Two small bulbs light a toy robot's eyes from behind a tinted visor. One piece must hold both bulbs and throw their light forward.

Datum: centre of the head; x right, y forward, z up, in mm.
- Bulbs: 5.6 across and 11 long, wire-ended, 0.5 W each, pushed in from behind. Their axes run forward at x = ±21, z = 20.5.
- Fixing: two pillars hang from the roof and end at z = 30.5, at (±6, 13). They take 2.6 screws, driven from below.
- Room: the visor begins about 49 from the vertical axis at z = 20.5, and 39 from it at z = 30.5.
- Load: its own weight and the shock of a 1 m drop in the carton.
- 100,000 a year.

One ABS moulding with a silver lacquer does both jobs, and keeps the two eyes in line with each other.

Each cup starts as a sleeve 5 mm long with a bore of about 5.7 mm, which holds the bulb straight while it is bedded in silicone. The cup then flares to 17.3 mm inside at the front. Its walls are about 1.35 mm, but thin to about 0.86 mm where the sleeve meets the flare; that neck carries only the sleeve and its bulb. A 1.6 mm plate joins the cups.

The screws run vertically, but the mould opens front to back. Round holes in the fixing shelf would need side cores. The shelf therefore has two slots that open at its rear edge and narrow from 3.3 to 3.0 mm at their round ends, so they draw with the cups. They also let the piece slide on the pillars a little before the screws are tightened.

The model, in CadQuery:

```python
"""Eye reflector. Two cups for the eye bulbs, on a plate with a slotted shelf for its screws."""

import cadquery as cq

WALL = 2
RIB_DRAFT = 0.6
EYE_X, EYE_Z, EYE_R, EYE_Y, BULB_D = 21, 20.5, 10, 23, 5.6
EYE_SCREWS, EYE_SEAT = [(-6, 13), (6, 13)], 30.5


def eye_cup(t):
    return [(BULB_D / 2 + 1.38 - t, EYE_Y - 12), (BULB_D / 2 + 1.45 - t, EYE_Y - 7), (EYE_R - 2.5 - t, EYE_Y - 5 + t / 2), (EYE_R - t, EYE_Y - 1.5 + t / 2), (EYE_R - t, EYE_Y)]


def turned(profile, x):
    """A profile of (radius, height) closed along the eye's axis and turned about it."""
    return (
        cq.Workplane("XY", origin=(x, 0, EYE_Z))
        .polyline([(0, profile[0][1]), *profile, (0, profile[-1][1])])
        .close()
        .revolve(360, (0, 0, 0), (0, 1, 0))
    )


plate = cq.Workplane("XY", origin=(0, EYE_Y - 1.6, EYE_Z - 7)).box(
    2 * (EYE_X - 4), 1.6, EYE_SEAT - 0.1 - (EYE_Z - 7), centered=(True, False, False)
)
shelf = (
    cq.Workplane("XZ", origin=(0, EYE_Y, EYE_SEAT - WALL / 2))
    .rect(22, WALL + 0.2)
    .extrude(EYE_Y - (EYE_SCREWS[0][1] - 4), taper=RIB_DRAFT)
)
slot = (
    cq.Workplane("XY", origin=(0, 0, EYE_SEAT - 3))
    .polyline([(-1.7, -5), (1.7, -5), (1.45, 1.5), (-1.45, 1.5)])
    .close()
    .extrude(4)
    .edges("|Z and >Y")
    .fillet(1.3)
)

reflector = plate.union(shelf)
for x in (-EYE_X, EYE_X):
    reflector = reflector.union(turned(eye_cup(0), x))
for x in (-EYE_X, EYE_X):
    reflector = reflector.cut(turned(eye_cup(1.35), x))
for x, y in EYE_SCREWS:
    reflector = reflector.cut(slot.translate((x, y, 0)))

result = reflector
```
